Each side wall of our cabinet has an opening through which wires can pass to the next panel. Where there are none, it needs a removable cover on the wall's inner face.

Measured from the opening's centre, the opening is 128 long, front to back, and 63 high. Two M5 screws come through the wall 78 mm in front of and behind the centre, on its middle line. The roof's underside is 41 mm above the centre, and a rail ends 58 mm below it. The cover carries no load beyond a push by hand. The cabinet stands indoors at 5 to 40 °C. Two per cabinet make 300 a year.

The roof decides the cover's height. With 41 mm above the centre, a plate 75 high overlaps the opening by 6 mm above and below and still clears the roof by 3.5 mm.

Lengthways there is more room, and the screws need it: the plate is 180 long, which leaves 12 mm from each screw's centre to the edge. The holes are 5.5 mm for M5.

It is a flat piece of 3 mm S235, laser-cut and powder-coated. A push of 100 N in the middle bows it by 100 × 156³ / (48 × 210,000 × 169) = 0.22 mm between its two screws, so it needs neither folds nor more screws. Laser cutting needs no tool, which suits 300 a year. The corners are rounded to 3 mm.

CAD program (CadQuery, mm):

```python
"""Wireway cover."""

import cadquery as cq

SHEET = 3
WINDOW = (128, 63)
WINDOW_SCREWS = 156
COVER_EDGE, COVER_LAP = 12, 6  # a cover's margin beyond its screws and beyond the window
CLEAR = {3: 3.4, 4: 4.5, 5: 5.5, 6: 6.6, 8: 9, 12: 13.5}


def pair(centres, spacing):
    """Two places side by side about each centre."""
    return [(u + side * spacing / 2, v) for u, v in centres for side in (-1, 1)]


size = (WINDOW_SCREWS + 2 * COVER_EDGE, WINDOW[1] + 2 * COVER_LAP)
thickness = SHEET
corner = 3
holes = pair([(0, 0)], WINDOW_SCREWS)
hole = CLEAR[5]

result = (
    cq.Workplane("XY")
    .rect(*size)
    .extrude(thickness)
    .edges("|Z")
    .fillet(corner)
    .faces(">Z")
    .workplane(origin=(0, 0, thickness))
    .pushPoints(holes)
    .hole(hole)
)
```
